On a crane's turntable, two upright walls carry the boom's foot pin 410 mm above the deck. Their inner faces are 260 mm apart. We need a cross piece that keeps them square when slewing pushes the pin sideways with about 5 kN. Behind the slewing axis, the slip ring's flange ends at 102 mm and the slew gearbox's flange begins at 225; the piece has to stand between those two. Two 20 mm hoses and two cables, 26 and 12 mm thick, run lengthwise through the same place, their centres 130 to 175 mm above the deck and up to 85 mm off the middle. Walls and deck are welded to each other along their inside corners. Forty are needed a year.

A plate across the gap, welded to both walls and the deck, resists racking far better than a rod or tube between the walls. It also needs only 15 mm of the 123 mm between slip ring and gearbox.

It is laser-cut from 15 mm S355, 260 mm wide and 250 high, so it holds the walls over more than half the height of the pin.

Hoses and cables go through a window of 200 × 120 mm, from 90 to 210 mm above the deck. That leaves 30 mm of plate at each side and 40 above, a closed frame. A slot open at the top would leave two separate uprights that could lean. The window's corners have a 30 mm radius, because the racking bends the frame there. The outermost hose lies only 5 mm from the window's side, and the square edges that the laser leaves would chafe a hose that moves under pressure. So the window's edges are rounded to 3 mm on both faces, before the plate is welded in.

The two lower corners are cut off by 15 mm to clear the weld between wall and deck.

The model, in CadQuery:

```python
"""Brace, drawn lying flat: x across the gap from its middle, y up from the deck, z through the plate."""

import cadquery as cq

CHEEK_Y = 130  # from the middle to each wall's inner face
BRACE_HEIGHT = 250
CROSS_T = 15
WINDOW_EDGE_R = 3  # on both faces, so that the window doesn't chafe the hoses


def cross_plate(height):
    """Between the walls, its lower corners cut off to clear their welds to the deck."""
    return (
        cq.Workplane("XY")
        .polyline([(-CHEEK_Y + 15, 0), (CHEEK_Y - 15, 0), (CHEEK_Y, 15), (CHEEK_Y, height), (-CHEEK_Y, height), (-CHEEK_Y, 15)])
        .close()
        .extrude(CROSS_T)
    )


window = (
    cq.Workplane("XY", origin=(0, 0.6 * BRACE_HEIGHT, 0))
    .rect(200, 120)
    .extrude(CROSS_T)
    .edges("|Z")
    .fillet(30)
)

result = (
    cross_plate(BRACE_HEIGHT)
    .cut(window)
    .faces("|Z")
    .edges(cq.selectors.BoxSelector((-110, 0.6 * BRACE_HEIGHT - 70, -1), (110, 0.6 * BRACE_HEIGHT + 70, CROSS_T + 1)))
    .fillet(WINDOW_EDGE_R)
)
```
